A spray drone's frame is two flat aluminium plates, one above the other. This part ties them together so that they bend as one beam.

- The plates are 2 mm thick, with 50 mm between their inner faces.
- Each plate has two slots of 14.3 x 2.3 mm in line, 56 mm between centres. The upper pair stands exactly over the lower.
- The upper plate is lowered on last and screwed down elsewhere. Nothing may stand proud of the plates' outer faces.
- Load: 165 N of upright shear at full lift.
- Outdoors, with rain and farm chemicals. Weight counts.
- 800 a year.

The slots already locate the part, so it needs no screws: it is a flat panel with two tabs on each long edge, trapped when the frame is closed. I laser-cut it from 2 mm 6061-T6 and anodise it. The tabs are 14 mm wide and 2 mm high, which leaves 0.3 mm of play in the slots and ends them flush with the plates.

The panel is 92 mm long. Shear of 165 N over 92 mm of length and 50 mm of height puts about 300 N along each plate, or 150 N a tab. On 14 x 2 mm that is 5 MPa.

So little stress leaves room for two windows of 32 x 32 mm, which take off about 10 g. The strips above and below them are 9 mm high. Each carries half the shear over half a window: 82 N x 16 mm, or about 50 MPa. The windows' corners have an 8 mm radius.

The model, in CadQuery:

```python
"""Side panel. Stands between the plates on four tabs and carries their shear."""

import cadquery as cq

SHEET = 2
FRAME_GAP = 50
WINDOW_CORNER = 8
PANEL_L = 92
PANEL_WINDOW = (32, 32, 42)
TAB_L = 14
TAB_PITCH = 56

tabs = (
    cq.Workplane("XY")
    .rarray(TAB_PITCH, 1, 2, 1)
    .rect(TAB_L, FRAME_GAP + 2 * SHEET)
    .extrude(SHEET)
    .edges("|Z")
    .fillet(0.8)
)

windows = (
    cq.Workplane("XY")
    .rarray(PANEL_WINDOW[2], 1, 2, 1)
    .rect(*PANEL_WINDOW[:2])
    .extrude(SHEET)
    .edges("|Z")
    .fillet(WINDOW_CORNER)
)

panel = (
    cq.Workplane("XY")
    .rect(PANEL_L, FRAME_GAP)
    .extrude(SHEET)
    .union(tabs)
    .cut(windows)
)

result = panel
```
